Design the piece that centres a robot arm on its gearbox and lets a pin lock the arm at zero.

- It fills an 11 mm gap between two parallel faces: the gearbox's 80 mm output flange and the arm's root. Both have a 40 mm register bore; the gearbox's is 7 mm deep.
- Eleven M8 screws pass through on a 63 mm circle, at 30° steps. The twelfth place, at x −31.5, y 0 from the axis, has a 6 mm dowel that must stay in this piece.
- Peak torque is 530 Nm, carried by friction under the screws.
- A 10 mm locking pin, parallel to the axis, comes at x 25, y 80 on one arm and at x 25, y −80 on the other. It pushes with 1.45 kN around the axis.
- The pin must go in although the registers leave the piece slightly off centre.

Yearly need: 120, for both hands together.

Both arms can share one piece if it has a locking ear on each side, so the disc is symmetrical and works with either face forward. It is milled from 7075, 11 mm thick and 80 mm across.

A spigot of 39.96 mm stands 6 mm out of each face and enters the registers. A 30 mm bore takes out the middle. The screws have 8.5 mm holes. The dowel's hole is 5.98 mm, so it grips.

The ears are 18 mm wide. At the disc's rim the pin's force gives 1.45 kN × 44 mm = 64 Nm, or just under 110 MPa. Corners of 9 mm radius lead the ear into the disc.

Each ear has a 10 x 12 mm slot that points at the axis. The extra length takes up the centring play, while the flanks still fix the angle. Chamfers of 0.5 mm on both sides guide the pin in.

CAD program (build123d, mm):

```python
"""Centring disc. Centres the arm on the gearbox's output flange. It has a zeroing ear each way, so it is right with either face forward"""

import math
from build123d import *

LEAD = 0.5  # lead-in chamfers
PILOT_PLAY = 0.04
SEAT_PRESS = 0.02  # how much undersize the dowel's hole is
CLOCK_D = 6
STEPPED_SEAT = CLOCK_D - SEAT_PRESS  # an undersize reamer, so that the disc keeps its dowel
DOWEL_FLOAT = 1  # each way, of the zeroing pin in its slot
SIDE_T = 20
INNER_Y = 186
OUTER_Y = INNER_Y + SIDE_T
ZERO_AT = (25, 80)
ZERO_D = 10
OUT_D = 80
OUT_DROP = 29
OUT_PCD = 63
OUT_PLACES = 12
OUT_PILOT = 40
TUBE_Y = 133
FITTING_W = 66
FITTING_Y = TUBE_Y + FITTING_W / 2
DISC_T, DISC_PILOT_L, DISC_BORE, EAR_W = OUTER_Y - OUT_DROP - FITTING_Y, 6, 30, 18
NOOK_R = 9  # where an ear leaves the disc
PIN_BORE = 8.5
DOWN = (Align.CENTER, Align.CENTER, Align.MAX)


def ring(diameter, count, start=0, centre=(0, 0)):
    """The points of a bolt circle."""
    turns = [math.radians(start + 360 * k / count) for k in range(count)]
    return [(centre[0] + diameter / 2 * math.cos(a), centre[1] + diameter / 2 * math.sin(a)) for a in turns]


def level(points, z):
    return [(x, y, z) for x, y in points]


def turned(*corners):
    """A lathe section about z through corners (diameter, z), or (diameter, z, chamfer)."""
    with BuildSketch() as section:
        with BuildLine():
            Polyline(*[(c[0] / 2, c[1]) for c in corners], close=True)
        make_face()
        for c in corners:
            if len(c) == 3:
                chamfer(section.vertices().sort_by_distance((c[0] / 2, c[1], 0))[0], c[2])
    return Plane.XZ * section.sketch


def hole(points, out, diameter, depth, lead=0):
    """Holes from a face that looks along out, with a lead-in."""
    with Locations(*[Plane(origin=p, z_dir=out).location for p in points]):
        Cylinder(diameter / 2, depth, align=DOWN, mode=Mode.SUBTRACT)
        if lead:
            Cone(diameter / 2, diameter / 2 + lead, lead, align=DOWN, mode=Mode.SUBTRACT)


def dowel_slot(first, second, diameter):
    """A slot for the zeroing pin, with its middle at second. It points at first, the disc's axis, so the pin's distance from the axis may scatter while the slot's flanks fix the angle"""
    middle = Vector(*second)
    with BuildSketch() as slot:
        SlotCenterPoint(middle, middle + (Vector(*first) - middle).normalized() * DOWEL_FLOAT, diameter)
    return slot.sketch


Z = Vector(0, 0, 1)
OUT_DOWEL, *OUT_HOLES = ring(OUT_PCD, OUT_PLACES, 180)
EAR_HOLES = [(ZERO_AT[0], side * ZERO_AT[1]) for side in (1, -1)]


def on_circle(outline, radius):
    """The corners in which the ears leave the disc."""
    return [v for v in outline.vertices() if abs(math.hypot(v.X, v.Y) - radius) < 0.01 and abs(v.Y) > 0.01]


pilot = OUT_PILOT - PILOT_PLAY
with BuildPart() as disc:
    with BuildSketch() as outline:
        Circle(OUT_D / 2)
        for ear in EAR_HOLES:
            SlotCenterPoint(Vector(*ear) / 2, ear, EAR_W)
        fillet(on_circle(outline, OUT_D / 2), NOOK_R)
    extrude(amount=DISC_T)
    revolve(turned((0, -DISC_PILOT_L), (pilot, -DISC_PILOT_L, LEAD), (pilot, DISC_T + DISC_PILOT_L, LEAD), (0, DISC_T + DISC_PILOT_L)), Axis.Z)
    hole([(0, 0, DISC_T + DISC_PILOT_L)], Z, DISC_BORE, DISC_T + 2 * DISC_PILOT_L)
    hole(level(OUT_HOLES, DISC_T), Z, PIN_BORE, DISC_T)
    hole(level([OUT_DOWEL], DISC_T), Z, STEPPED_SEAT, DISC_T)
    # The zeroing pin stands in a slot that points at the axis, so that it goes in wherever the registers' play leaves the disc
    for ear in EAR_HOLES:
        extrude(dowel_slot((0, 0), ear, ZERO_D), DISC_T, dir=Z, mode=Mode.SUBTRACT)
        chamfer(disc.edges(Select.LAST).filter_by(Plane.XY), LEAD)

result = disc.part
```
